A grill cart has a front and a rear leg set that lean against each other under the bowl. One piece ties their tops together on the right-hand side. From the floor under the bowl's centre, with x to the right, y rearward and z up, in mm:

- The front leg is a round tube whose outer side is at x 120. Two M6 bolts pass through it along x, at y −109, z 619 and at y −105.3, z 641.
- The rear set offers a flat ear with its outer face at x 98. It takes two M6 screws along x, at y 118, z 619 and z 641.
- Plates under the bowl begin at z 657; stay below them.
- The leaning legs push or pull the piece with 31 N along y, and it should keep them from swinging about the bolts.
- Rain and splashed grease reach it. The yearly need is 60,000.

The two faces are parallel but 22 mm apart in x, so the piece is a strip with one jog between them. I make it 44 mm high, which takes both bolts of each pair, 22 mm apart. Two bolts at each end stop the legs from pivoting, which one could not.

The front pair of holes is skewed by 3.7 mm because it follows the leaning leg. All four are 6.6 mm, which leaves M6 some room for the welded sets.

The jog makes the 31 N bend the strip: 31 × 22 = 680 N·mm. With 2 mm steel that is 23 MPa in the full section and 33 MPa across a pair of holes. Thinner would also carry it, but I want the tie stiff sideways.

The jog runs over 30 mm of length, in open air between leg and ear, and both bends have an inside radius of one thickness. The corners are rounded to 5 mm because the strip lies on the outside of the cart. A progressive die pierces, cuts and folds it; then it is powder-coated.

The part in CadQuery (millimetres):

```python
"""Cart strap, drawn on its side: x points down from 630 above the floor, y rearward and z to the right, both from the bowl's centre."""

import math
import cadquery as cq

SIDES = (-1, 1)
TUBE_D = 40
LEAN = 9.5
FOOT_R = 1500
FOOT_X = 270
CAP_L = 48
LEG_X = 100
FOOT_Z = math.sqrt((TUBE_D / 2) ** 2 + (CAP_L ** 2 - (TUBE_D / 2) ** 2) * (FOOT_X / FOOT_R * math.cos(math.radians(LEAN))) ** 2)  # height of the ends of the tube under the front legs, whose end caps stand on the floor
FRONT_Y = -209
STRAP_T, STRAP_H, STRAP_Z, STRAP_BOLT, STRAP_EAR_X, STRAP_EAR_Y = 2, 44, 630, 11, 98, 118


def front_leg_y(z):
    return FRONT_Y + (z - FOOT_Z) * math.tan(math.radians(LEAN))


FRONT_BOLTS = [(STRAP_Z - z, front_leg_y(z)) for z in (STRAP_Z - STRAP_BOLT, STRAP_Z + STRAP_BOLT)]
REAR_BOLTS = [(s * STRAP_BOLT, STRAP_EAR_Y) for s in SIDES]
STRAP = [(front_leg_y(STRAP_Z) - 11, LEG_X + TUBE_D / 2), (30, LEG_X + TUBE_D / 2), (60, STRAP_EAR_X), (STRAP_EAR_Y + 12, STRAP_EAR_X)]

# The other face of the sheet: both bends turn by the same angle
start, bend_1, bend_2, end = STRAP
bend_angle = math.atan2(bend_1[1] - bend_2[1], bend_2[0] - bend_1[0])
shift = STRAP_T * math.tan(bend_angle / 2)
top_1 = (bend_1[0] + shift, bend_1[1] + STRAP_T)
top_2 = (bend_2[0] + shift, bend_2[1] + STRAP_T)
top_start = (start[0], start[1] + STRAP_T)
top_end = (end[0], end[1] + STRAP_T)


def bend_edge(point):
    """Selects the edge across the strip at a point (y, z) of its section."""
    return cq.selectors.NearestToPointSelector((0, *point))


strap = (
    cq.Workplane("YZ")
    .polyline([start, bend_1, bend_2, end, top_end, top_2, top_1, top_start])
    .close()
    .extrude(STRAP_H / 2, both=True)
    # rounded corners of the strip
    .edges("|Z")
    .fillet(5)
    # inside and outside of the bends
    .edges(bend_edge(bend_1) + bend_edge(top_2))
    .fillet(STRAP_T)
    .edges(bend_edge(top_1) + bend_edge(bend_2))
    .fillet(2 * STRAP_T)
)

holes = (
    cq.Workplane("XY")
    .pushPoints(FRONT_BOLTS + REAR_BOLTS)
    .circle(6.6 / 2)
    .extrude(LEG_X + TUBE_D)
)

result = strap.cut(holes)
```
